This rib closes the left end of a drone's fixed wing centre and receives the removable wing panel. x runs inboard from the parting plane, y aft from the leading edge, z up from the flat underside.

- Section: aerofoil 305 mm long, 31 mm thick; the rib is bonded to the foam end face, at x 2. Two pockets in the foam, open below, reach up to z 11.1: one at y 70, 14.6 mm wide and 19 mm deep from the parting plane, and one at y 200, 12.2 mm wide and 14 mm deep.
- Main spar sleeve, 12 mm across, at y 120, z 8.
- Electrical socket, 22 × 9 mm, at y 150, z 9.
- The panel's rear pin, 5.8 mm across, enters 12 mm at y 200, z 6. It sets the wing's angle and brings up to 30 N, up or down. Its distance from the spar may vary by 0.8 mm.
- The panel's tongue, 14 mm wide and 3 mm thick, enters 18 mm at y 70, z 0 to 3. An M3 screw from below holds it at x 11.
- Panels are changed in the field, and any panel must fit.
- 400 a year.

Two things matter here: the wing's angle must be set closely, and no panel may jam. The pin therefore meets a slot, 6.1 mm high and 7.7 mm long, in a block 10 mm deep. Height play is 0.3 mm, while fore and aft the pin has 0.95 mm each way, more than the 0.8 mm asked. The round pin touches the slot's flat face along a line 10 mm long. At 30 N the pressure there peaks near 26 MPa, with a modulus of 1700 MPa for PA12, which yields at about 45 MPa; so the face holds.

The tongue passes through a notch 14.6 mm wide and under a solid block, whose outer edge flares upward to catch it. A small pad stands 0.3 mm down from the block round the screw, so the tongue slides freely and touches only where it is clamped. An M3 insert sits in the pad, flush with its face.

The rest is a 2 mm plate with windows inside a 3.5 mm rim. It keeps a deep strip of material between tongue and spar.

A plate and two blocks in one piece suit sintered PA12, built lying flat, with no tool to pay for.

The model, in build123d:

```python
"""Centre rib left.

Here x runs outboard, and the parting plane is x = 80; y = 0 is the leading edge, and the flat underside is z = 199.
"""

import math
from functools import cache
from build123d import *

CUT, KEEP = Mode.SUBTRACT, Mode.INTERSECT
X = Vector(1, 0, 0)
Z = Vector(0, 0, 1)
GLUE = 0.1  # bond line
PLAY = 0.3  # between printed or moulded pieces that part
INSERT_D = 4
WING_Z, ROOT_CHORD, ROOT_T, EDGE_T = 199, 305, 31, 3
JOINT_X, RIB_T = 80, 2
RIB_RIM, RIB_WINDOWS = 3.5, [((12, 56), 0), ((60, 80), 10.5), ((84, 109), 8), ((131, 164), 13.5), ((168, 190), 0), ((209, 256), 0)]  # ends, and the sill's height above the rim
WING = [(JOINT_X + RIB_T, 0, ROOT_CHORD, WING_Z, ROOT_T), (250, 1, ROOT_CHORD, WING_Z, 30.5), (400, 9, ROOT_CHORD, WING_Z, 29), (500, 22, ROOT_CHORD, WING_Z, 27.5),
        (580, 42, ROOT_CHORD, WING_Z, 26), (645, 66, ROOT_CHORD, WING_Z, 24), (690, 87, 302, 201, 21.5), (728, 112, 294, 205, 18.5),
        (757, 141, 283, 209, 15), (776, 176, 274, 213, 11), (787, 210, 267, 215, 7.5), (793, 240, 262, 216, 5)]
FOIL = [(0.8, 0.37), (0.6, 0.72), (0.45, 0.92), (0.3, 1), (0.2, 0.95), (0.1, 0.78), (0.035, 0.53), (0.01, 0.36)]  # share of chord, share of thickness
NOSE_HEIGHT = 0.2
SPARS = [(120, 207, 12, 10, 480), (200, 205, 8, 6, 200)]  # y, z, diameter, bore, length in the panel
REAR_JOINER = (5.8, 4, 50)
REAR_FLOAT = 0.8
REAR_BLOCK = (10, 12, 10)
LATCH_X = 69
LATCH_Y = 70
LATCH_W = 14
LATCH_T = 3
LATCH_REACH = 18
PLUG_Y, PLUG_Z, PLUG = 150, 208, (12, 22, 9)  # six-pole wing plug
FLAT_FROM = 0.05


def box(xs, ys, zs, mode=Mode.ADD):
    """A block between two values on each axis."""
    with Locations([(sum(xs) / 2, sum(ys) / 2, sum(zs) / 2)]):
        Box(*(abs(b - a) for a, b in (xs, ys, zs)), mode=mode)


def rod(at, way, d, length, mode=Mode.ADD):
    """A cylinder that starts at a point."""
    with Locations(Plane(at, z_dir=way)):
        Cylinder(d / 2, length, align=(Align.CENTER, Align.CENTER, Align.MIN), mode=mode)


def prism(plane, corners, span, mode=Mode.ADD, radius=0):
    """A polygon on a plane, drawn out between two distances from it."""
    with BuildSketch(plane.offset(span[0])) as outline:
        with BuildLine():
            Polyline(*corners, close=True)
        make_face()
        if radius:
            fillet(outline.vertices(), radius)
    extrude(outline.sketch, span[1] - span[0], dir=plane.z_dir, mode=mode)


def about(middle, size):
    return middle - size / 2, middle + size / 2


def handed(part, side):
    """The left piece as it is, or mirrored for the right."""
    with BuildPart() as piece:
        add(part)
        if side < 0:
            mirror(about=Plane.YZ, mode=Mode.REPLACE)
    return piece.part


def wing_section(x, front, back, low, thick):
    """The wing's flat-bottomed aerofoil."""
    p = lambda u, h: Vector(x, front + u * (back - front), low + h)
    edge = min(EDGE_T, 0.7 * thick)
    upper = [p(u, h * thick + edge * max(u - 0.3, 0) / 0.7 * (1 - h)) for u, h in FOIL]
    points = [p(1, edge), *upper, p(0, NOSE_HEIGHT * thick), p(0.008, 0.085 * thick), p(0.025, 0.022 * thick), p(FLAT_FROM, 0)]
    steps = [-1, *(-math.sqrt(u) for u, _ in FOIL), 0, *(math.sqrt(u) for u in (0.008, 0.025, FLAT_FROM))]
    return Wire([Edge.make_spline(points, parameters=steps), Edge.make_line(points[-1], p(1, 0)), Edge.make_line(p(1, 0), points[0])])


def root_foil(x0, x1):
    """The root aerofoil between two values of x."""
    return Solid.extrude(Face(wing_section(x0, *WING[0][1:])), X * (x1 - x0))


@cache
def rib_windows():
    """A rib is open inside a rim, and keeps a deep chord from the latch to the main spar."""
    with BuildPart() as windows:
        for (front, rear), sill in RIB_WINDOWS:
            low = WING_Z + RIB_RIM + sill
            prism(Plane.YZ, [(front, low), (rear, low), (rear, 300), (front, 300)], (0, 100), radius=2)
        add(root_foil(0, 100).moved(Location((0, 0, -RIB_RIM))), mode=KEEP)
    return windows.part


def rib_holes(spars):
    for y, z, d, *_ in spars:
        rod((0, y, z), X, d + 2 * GLUE, 100, CUT)
    box((0, 100), about(PLUG_Y, PLUG[1] + 2 * GLUE), about(PLUG_Z, PLUG[2] + 2 * GLUE), CUT)
    add(rib_windows(), mode=CUT)


side = 1

seat = WING_Z + LATCH_T
with BuildPart() as rib:
    add(root_foil(JOINT_X - RIB_T, JOINT_X))
    box((JOINT_X - LATCH_REACH, JOINT_X), about(LATCH_Y, LATCH_W), (seat, seat + 8))
    prism(Plane.XZ, [(0, WING_Z - 1), (0, seat + PLAY), (JOINT_X - 3, seat + PLAY), (JOINT_X, seat + PLAY + 1), (JOINT_X, WING_Z - 1)], about(-LATCH_Y, LATCH_W + 2 * PLAY), CUT)  # flared mouth
    with Locations((LATCH_X, LATCH_Y, seat)):  # the tongue touches only under its screw
        Cone(3, 5, 2 * PLAY, align=(Align.CENTER, Align.CENTER, Align.MIN))
    rod((LATCH_X, LATCH_Y, WING_Z), Z, INSERT_D, 20, CUT)
    (y, z, *_), (long, wide, high) = SPARS[1], REAR_BLOCK
    box((JOINT_X - long, JOINT_X), about(y, wide), (WING_Z, z + high / 2))
    with BuildSketch(Plane.YZ.offset(JOINT_X)) as slot:
        with Locations((y, z)):
            SlotCenterToCenter(2 * REAR_FLOAT, REAR_JOINER[0] + PLAY)
    extrude(slot.sketch, -long, mode=CUT)
    rib_holes(SPARS[:1])

result = handed(rib.part, side)
```
